Inside a robot's forearm, two toothed belts in series share one double pulley, and this part is the fixed axle it runs on. Measured from the milled floor, the belts' middles lie at 11 and 22 mm and a cover closes the space at 31 mm. The pulley is 21 mm long, begins 6 mm above the floor and turns on two ball bearings of 8 × 16 × 5 mm, one at each end. The floor offers three M4 threads on a 52 mm circle, one of them on the outer belt's line, inside a faced spot of Ø68. The axle must shift 1.5 mm either way along the outer belt's line to tension it; while that belt is on alone it may pull with 150 N. We build 400 robots a year with one each.

A post on a disc does this job, and turning makes both from one piece of C45 bar, so there is no pressed joint to work loose.

The post is 8 mm, to suit the bearings. The outer belt's 150 N acts 16 mm above the post's root: 150 × 16 / 50 mm³ = 48 MPa, which C45 carries easily. A 10 mm step, 2 mm high, lifts the pulley clear of the disc and touches only the bearing's inner ring. A groove at 27 mm takes a standard circlip over the upper bearing. The post ends at 29.5 mm, 1.5 mm short of the cover.

The disc is Ø64 and 4 mm thick, so it can slide inside the Ø68 spot. Its three screw holes are slots, milled parallel to one another rather than round the circle. The whole seat therefore moves straight along the belt by 1.5 mm each way before the screws clamp it.

CAD program (build123d, mm):

```python
"""Idler seat."""

import math
from build123d import *

DRAFT = 1.5
LEAD = 0.5  # lead-in chamfer
CLEARANCE = {3: 3.4, 4: 4.5, 5: 5.5, 6: 6.6, 8: 9, 10: 11, 16: 18}
ORIGIN = Location()


def circle_of(place, diameter, count, start=0):
    return [place * Rot(0, 0, start + 360 * k / count) * Pos(diameter / 2, 0, 0) for k in range(count)]


def tangents(circles, inset=0):
    """The straight runs of an outline that goes anticlockwise round circles of (x, y, radius)."""
    runs = []
    for (x0, y0, r0), (x1, y1, r1) in zip(circles, circles[1:] + circles[:1]):
        way = math.atan2(y1 - y0, x1 - x0) + math.asin((r0 - r1) / math.hypot(x1 - x0, y1 - y0))
        out = Vector(math.sin(way), -math.cos(way))
        runs.append((Vector(x0, y0) + out * (r0 - inset), Vector(x1, y1) + out * (r1 - inset)))
    return runs


def contour(circles, inset=0):
    runs, edges = tangents(circles, inset), []
    for (a, b), (c, _) in zip(runs, runs[1:] + runs[:1]):
        edges += [Edge.make_line(a, b), Edge.make_tangent_arc(b, b - a, c)]
    return Wire(edges)


def slab(circles, plane, height, back=0, inset=0, edge=0, draft=DRAFT):
    """An outline drawn out of its plane by height, and backward by back, with draft both ways and rounded edges."""
    solid = Solid.make_loft([contour(circles, inset + abs(z) * math.tan(math.radians(draft))).moved(Pos(0, 0, z)) for z in sorted({-back, 0, height})], ruled=True)
    if not draft:
        solid = Solid.extrude(Face(contour(circles, inset).moved(Pos(0, 0, -back))), (0, 0, back + height))
    if edge:
        rims = solid.edges().group_by(Axis.Z)
        solid = solid.fillet(edge, [*(rims[-1] if height else []), *(rims[0] if back else [])])
    return solid.moved(Location(plane))


def turned(section):
    """A half section of (r, z) or (r, z, corner radius), turned about z."""
    with BuildPart() as part:
        with BuildSketch(Plane.XZ) as half:
            with BuildLine():
                Polyline(*[point[:2] for point in section], close=True)
            make_face()
            for r, z, radius in (point for point in section if len(point) > 2):
                fillet(half.vertices().sort_by_distance((r, z, 0))[0], radius)
        revolve(axis=Axis.Z)
    return part.part


def eased(section, size=LEAD):
    """An anticlockwise half section with a lead-in on every square outside corner that has room for one."""
    points = []
    for before, point, after in zip(section[-1:] + section[:-1], section, section[1:] + section[:1]):
        a, b = Vector(before) - Vector(point), Vector(after) - Vector(point)
        if point[0] and b.cross(a).Z > 0 and abs(a.dot(b)) < 1e-6 and min(a.length, b.length) > 2.8 * size:
            points += [tuple(Vector(point) + way.normalized() * size)[:2] for way in (a, b)]
        else:
            points.append(point)
    return points


def rod(diameter, low, high, bore=0):
    return turned([(bore / 2, low), (diameter / 2, low), (diameter / 2, high), (bore / 2, high)])


def put(solid, places, mode=Mode.ADD):
    add([place * solid for place in places], mode=mode)


PULLEY_FACE = 10
PULLEY_RIM = 1
TENSION = 1.5
IDLER_D, IDLER_T, IDLER_SPOTS = 64, 4, circle_of(ORIGIN, 52, 3)
IDLER_Z = 6
TWIN_L = 2 * PULLEY_FACE + PULLEY_RIM
IDLER_SECTION = eased([(0, 0), (IDLER_D / 2, 0), (IDLER_D / 2, IDLER_T), (5, IDLER_T), (5, IDLER_Z), (4, IDLER_Z), (4, 29.5), (0, 29.5)])
IDLER_GROOVE = (7.6, IDLER_Z + TWIN_L, 0.9)  # DIN 471 for 8: diameter, place, width


def slot(width):
    """A slot along x that lets a belt be tensioned."""
    return [(-TENSION, 0, width / 2), (TENSION, 0, width / 2)]


def ring_groove(diameter, low, width):
    add(rod(2 * diameter, low, low + width, diameter), mode=Mode.SUBTRACT)


with BuildPart() as seat:
    add(turned(IDLER_SECTION))
    ring_groove(*IDLER_GROOVE)
    put(slab(slot(CLEARANCE[4]), Plane.XY, IDLER_T, draft=0), [Pos(spot.position) for spot in IDLER_SPOTS], Mode.SUBTRACT)

result = seat.part
```
